We need a dark outer body for a forged aluminium bicycle crank. The metal takes all the load; your part gives the arm its full, smooth shape and must still be dark after a 1 mm deep scuff between hub and pedal. The same part has to suit left and right, 20,000 a year, in rain and road salt.

Datum: spindle axis, x along the arm, z toward the frame. The metal beam is 13 mm deep, 15 near the pedal, about 36 mm wide at the hub and 26 at the pedal. Its middle runs from z = -10 at x = 17 to z = -23 at x = 99. Metal faces that must stay bare: the hub flange at z = 2, the puller rim at z = -18, and the pedal seat at x = 175, z = -33.3. The 14.3 mm pedal thread opens on the frame side too. On the right, a pin on the chainring ends at x = 81, z = -10; stay at least 1.5 mm clear of it.

A coat of paint or anodising would not survive a 1 mm scuff, so the colour has to go through the wall. I mould black PA6-GF30 straight round the finished forging. It then encloses the beam and needs no fastening.

The wall is 1.5 mm on both broad faces, and thicker at the sides. It thins only where it meets the outboard metal rims and, to about 1.3 mm, at two spots along the foot of the hub pad, near x = 30, where the beam rises to its flange. A 1 mm scuff there still leaves 0.3 mm of black. This makes the arm 16 mm deep, 18 at the pedal. The width falls from about 45 mm at the hub to 32 at the pedal, with 1° of draft. The edges are rounded R5 on the frame side and R9.5 outboard.

A raised pad surrounds the hub flange and ends level with it at z = 2. The outboard face lies at z = -33 near the pedal, 0.3 mm below the metal seat, so a pedal cannot bear on plastic. A 15.5 mm opening clears the pedal thread on the frame side. The arm is symmetrical about its long plane, so one shape fits both hands.

The model, in FreeCAD:

```python
"""Arm shell."""

import FreeCAD as App
import Part
from FreeCAD import Vector
from math import hypot, radians, sqrt, tan

CRANK = 175
WIDTHS = [(-1.5, 45.5), (72, 34.5), (CRANK, 33)]  # place along the arm, width before draft
WAIST_R, ARM_DRAFT = 800, 1
ARM_T, SKIN = 16, 1.5
EDGE_RADII = (5, 9.5)  # inboard, outboard
HUB_FACE, OFFSET, SLOPE = -18, 13, 9  # the outboard face, and its step out to the pedal
SWELL, SWELL_TO = 2, 155  # from its bend the arm deepens toward the pedal's eye
KNEE_X, KNEE_R, BEND_R = 17, 20, 180
HUB_MID = HUB_FACE + ARM_T / 2
PEDAL_MID = HUB_MID - OFFSET
BEND_X = KNEE_X + OFFSET / tan(radians(SLOPE))
PAD_TOP, PEDAL_HOLE = 2, 15.5
PAD = [(-8.5, 0.4, 22), (-4, 0.55, 15), (-1, 0.65, 12.5), (PAD_TOP, 0.75, 11.5)]  # height, inset, end of the straight sides
SPINE_WIDTHS = [(-2.5, 37.5), (65, 29), (CRANK, 28.5)]  # place along the arm, width before draft
SPINE_T, SPINE_RADII, DRAFT = ARM_T - 2 * SKIN, (3.5, 6.5), 3
ROOT_TOP, ROOT_FROM, ROOT_TO, ROOT_RADII = 0, 14, 30, (12, 40)  # the beam deepens under the pad
HUB_PARTING = ROOT_TOP - SPINE_RADII[0]
FLANGE_R, EAR_R, EARS = 19, 7.8, (-16, 18.5)  # at the parting line
EAR_DEPTH = 11
FLANGE_BLEND = 2  # where the flange rises from the beam
RECESS_R = 14
SEAT_R, PEDAL_SEAT = 10, -ARM_T / 2 - SWELL - 0.3  # the pedal's shoulder bears on metal
FOOT_R, LAND = 4, SPINE_T / 2 - 0.5  # blend of the outboard bosses; spot face on which the shell's mould shuts

X_AXIS, Z_AXIS = Vector(1, 0, 0), Vector(0, 0, 1)


def arc_on(path, end):
    """Draw on to this point, along an arc that leaves the last edge smoothly."""
    last = path[-1]
    start = last.valueAt(last.LastParameter)
    tangent = last.tangentAt(last.LastParameter)
    chord = (end - start).normalize()
    reach = start.distanceToPoint(end) / 2 / (1 + tangent.dot(chord))
    path.append(Part.Arc(start, start + (tangent + chord) * reach, end).toShape())


def trace(path, points):
    """Draw on from the first of these points to the last, rounding the corners between: (x, y, radius if any)."""
    here = Vector(*points[0][:2])
    for before, (x, y, *radius), after in zip(points, points[1:], points[2:]):
        corner = Vector(x, y)
        if radius:
            back = (Vector(*before[:2]) - corner).normalize()
            onward = (Vector(*after[:2]) - corner).normalize()
            length = radius[0] / tan(back.getAngle(onward) / 2)
            start, end = corner + back * length, corner + onward * length
            path.append(Part.LineSegment(here, start).toShape())
            arc_on(path, end)
            here = end
        else:
            path.append(Part.LineSegment(here, corner).toShape())
            here = corner
    path.append(Part.LineSegment(here, Vector(*points[-1][:2])).toShape())
    return path


def upright(points):
    """The face within these corners, stood up in the XZ plane."""
    face = Part.Face(Part.Wire(trace([], [*points, points[0]])))
    return face.rotated(Vector(0, 0, 0), X_AXIS, 90)


def plan(widths, height, inset=0):
    """The outline of a strip through these widths, with round ends."""
    side = [(x, inset - width / 2, WAIST_R) for x, width in widths]
    other = [(x, -y, radius) for x, y, radius in side[::-1]]
    path = trace([], side)
    arc_on(path, Vector(*other[0][:2]))
    trace(path, other)
    arc_on(path, Vector(*side[0][:2]))
    return Part.Wire(path).translated(Vector(0, 0, height))


def cranked(height):
    """The arm's centre line, raised by this height: corners (x, z, radius)."""
    return [(KNEE_X, HUB_MID + height, KNEE_R), (BEND_X, PEDAL_MID + height, BEND_R)]


def outboard_face(depth):
    """The line that lies this deep outboard of the centre line, and swells toward the pedal."""
    return [*cranked(-depth), (SWELL_TO, PEDAL_MID - depth - SWELL, BEND_R)]


def spine_top():
    """The spine's inboard face: down a ramp from the hub, then along the arm."""
    toe = HUB_MID + SPINE_T / 2 - (ROOT_TO - KNEE_X) * tan(radians(SLOPE))
    return [(ROOT_FROM, ROOT_TOP, ROOT_RADII[0]), (ROOT_TO, toe, ROOT_RADII[1]), cranked(SPINE_T / 2)[1]]


def layer(low, high, reach=60):
    """The room between two lines of corners, which run out level at both ends."""
    under, over = ([(-reach, line[0][1]), *line, (CRANK + reach, line[-1][1])] for line in (low, high))
    face = upright(under + over[::-1])
    return face.translated(Vector(0, -reach, 0)).extrude(Vector(0, 2 * reach, 0))


def edges_in(shape, box):
    """The edges whose centres lie in this box."""
    return [edge for edge in shape.Edges if box.isInside(edge.CenterOfMass)]


def blade(widths, draft, inboard, outboard, radii):
    """A drafted strip between two faces, with both its edges rounded."""
    depth = 40
    top = plan(widths, PAD_TOP)
    inner = top.makeOffset2D(-depth * tan(radians(draft)), 2).Wires[0]
    bottom = inner.translated(Vector(0, 0, -depth))
    body = Part.makeLoft([top, bottom], True).common(layer(outboard, inboard))
    for (*_, (_, z, _)), radius in zip((inboard, outboard), radii):
        pedal_end = App.BoundBox(CRANK, -50, z - 0.1, CRANK + 50, 50, z + 0.1)
        body = body.makeFillet(radius, edges_in(body, pedal_end))
    return body


def arm_form():
    """The outside of an arm: the blade, the raised pad with its crescent ramp, and the mouth of the pedal's hole."""
    (heel_x, heel), (waist_x, waist), _ = WIDTHS
    sections = [
        plan([(heel_x, heel), (x, heel + (waist - heel) * (x - heel_x) / (waist_x - heel_x))], z, inset)
        for z, inset, x in PAD
    ]
    mouth = Part.makeCylinder(PEDAL_HOLE / 2, 2 * SKIN, Vector(CRANK, 0, PEDAL_MID + LAND))
    pad = Part.makeLoft(sections, True, False, False, 8)
    pad_face = max(pad.Faces, key=lambda face: face.CenterOfMass.z)
    pad = pad.makeFillet(0.6, pad_face.Edges)
    arm = pad.fuse(blade(WIDTHS, ARM_DRAFT, cranked(ARM_T / 2), outboard_face(ARM_T / 2), EDGE_RADII))
    return arm.cut(mouth)


def flange_outline(height, inset=0):
    """The outline of the hub's flange and its ears, with the corners between them rounded."""
    corner_r = 3
    hub_reach, ear_reach = FLANGE_R + corner_r, EAR_R + corner_r
    touching = []
    for x in EARS:
        ear = Vector(x, 0)
        corner_x = (hub_reach**2 - ear_reach**2 + x**2) / (2 * x)
        corner = Vector(corner_x, sqrt(hub_reach**2 - corner_x**2))
        on_hub = corner * ((FLANGE_R - inset) / hub_reach)
        on_ear = ear + (corner - ear) * ((EAR_R - inset) / ear_reach)
        touching.append((on_hub, on_ear))
    (left_hub, left_ear), (right_hub, right_ear) = touching
    there = [right_ear, right_hub, left_hub, left_ear]
    back = [Vector(point.x, -point.y) for point in there[::-1]]
    path = [Part.Arc(back[-1], Vector(EARS[1] + EAR_R - inset, 0), there[0]).toShape()]
    for point in there[1:] + back:
        arc_on(path, point)
    return Part.Wire(path).translated(Vector(0, 0, height))


def spine_body():
    """The beam, the outboard bosses for pedal and puller, and the eared flange."""
    spine = blade(SPINE_WIDTHS, DRAFT, spine_top(), outboard_face(SPINE_T / 2), SPINE_RADII)
    for x, z, rim, face in ((CRANK, PEDAL_MID, SEAT_R, PEDAL_SEAT), (0, HUB_MID, RECESS_R, -ARM_T / 2)):
        end = z + face - 2

        def at_foot(edge):
            """Whether this edge is where the boss meets the beam."""
            middle = edge.discretize(3)[1]
            return (
                not isinstance(edge.Curve, Part.Line)
                and end + 0.5 < middle.z < z
                and hypot(middle.x - x, middle.y) < rim + 0.6
            )

        boss = Part.makeCone(rim - 0.5, rim + 1.3, 2 - face, Vector(x, 0, end))
        spine = spine.fuse(boss)
        spine = spine.makeFillet(FOOT_R, [edge for edge in spine.Edges if at_foot(edge)])
        spine = spine.cut(Part.makeCylinder(rim + 1, 2, Vector(x, 0, end)))

    narrowing = (PAD_TOP - HUB_PARTING) * tan(radians(DRAFT))
    flange = Part.makeLoft([flange_outline(HUB_PARTING), flange_outline(PAD_TOP, narrowing)], True, True)
    spine = spine.fuse(flange)

    # the ears run down into the beam
    half = [(0, 0), (EAR_R, 0), (EAR_R - EAR_DEPTH * tan(radians(DRAFT)), -EAR_DEPTH, 6), (0, -EAR_DEPTH)]
    ear = Vector(EARS[0], 0, HUB_PARTING)
    spine = spine.fuse(upright(half).translated(ear).revolve(ear, Z_AXIS, 360))
    # turned to keep its seam inside the beam
    ear = Vector(EARS[1], 0, HUB_PARTING - FLANGE_BLEND)
    spine = spine.fuse(Part.makeCylinder(EAR_R, FLANGE_BLEND, ear).rotated(ear, Z_AXIS, 180))
    ear_foot = App.BoundBox(
        EARS[1], -EAR_R, HUB_PARTING - FLANGE_BLEND, EARS[1] + EAR_R, EAR_R, HUB_PARTING - 0.1
    )
    return spine.makeFillet(FLANGE_BLEND, edges_in(spine, ear_foot))


result = arm_form().cut(spine_body()).removeSplitter()
Part.show(result)
```
